Design the surface that users see and wipe on a centrifuge's control panel. It surrounds display and keys, and lies flush in a recess that the housing's moulder will cut to your outline and thickness, 0.5 mm deep at most.

Datum: the panel's centreline, on a line 92 mm below the top of its flat face; y runs up. The face is 260 mm wide. Its lower edge is bowed, from y -3 at the sides to y -39 in the middle.

Leave free:
- a clear pane, 126 mm wide, with straight sides from y 14 to its top at y 57, a lower edge bowed down to y 4, and 2 mm corners; it is 1 mm thick and stands on the floor of the same recess;
- three 12 mm keys at (-84, 35), (84, 47) and (84, 23), which move 0.3 mm in 12.5 mm holes of the housing;
- a knob's 6 mm shaft at y -30. The knob is 27 mm across and sits just above the face.

Wiped daily with 70% ethanol. 800 a year.

A flat cover that meets alcohol every day can be a foil. Polyester resists ethanol, and at 0.5 mm, adhesive included, it fills the recess flush, so no edge of the foil catches the cloth. The pane's edge still can: at 1 mm thick it stands 0.5 mm proud of the foil, and the cloth must be run along it. The foil is cut from sheet, with no tool to pay for.

The outline is 224 mm wide and runs from y 80 down to a bowed lower edge, which follows the bow of the housing's face and is lowest at y -31. Corners have a 2 mm radius, because a sharp corner of foil lifts first.

The pane's opening repeats the pane's shape with 0.2 mm of play all round. The keys get 13 mm holes, 0.5 mm clear at each side, so that the foil never drags on them. It therefore doesn't cover the 0.25 mm gap between each key and the housing, where alcohol can creep in: the panel must be wiped with a damp cloth, never sprayed. The shaft's hole has the same size. Since it is centred only 1 mm above the lower edge, it breaks out there and becomes a notch, which the 27 mm knob hides.

CAD program (build123d, mm):

```python
"""Fascia. The wipe-clean foil round display and keys."""

from build123d import *

CUT = Mode.SUBTRACT
FASCIA, FASCIA_T = (224, 80, 0, -31), 0.5  # width, top, lower corners, lowest point
PANE = (126, 57, 14, 4)
KEYS = [(-84, 35), (84, 47), (84, 23)]
KEY_D = 12
KNOB_Y = -30


def shield(width, top, side, low, grow=0):
    """A field with straight top and sides and a bowed lower edge."""
    x = width / 2 + grow
    with BuildSketch() as field:
        with BuildLine():
            Polyline((x, side - grow), (x, top + grow), (-x, top + grow), (-x, side - grow))
            ThreePointArc((-x, side - grow), (0, low - grow), (x, side - grow))
        make_face()
        fillet(field.vertices(), 2 + grow)
    return field.face()


with BuildPart() as fascia:
    with BuildSketch():
        add(shield(*FASCIA))
        add(shield(*PANE, 0.2), mode=CUT)
        with Locations(*KEYS, (0, KNOB_Y)):
            Circle(KEY_D / 2 + 0.5, mode=CUT)
    extrude(amount=FASCIA_T)

result = fascia.part
```
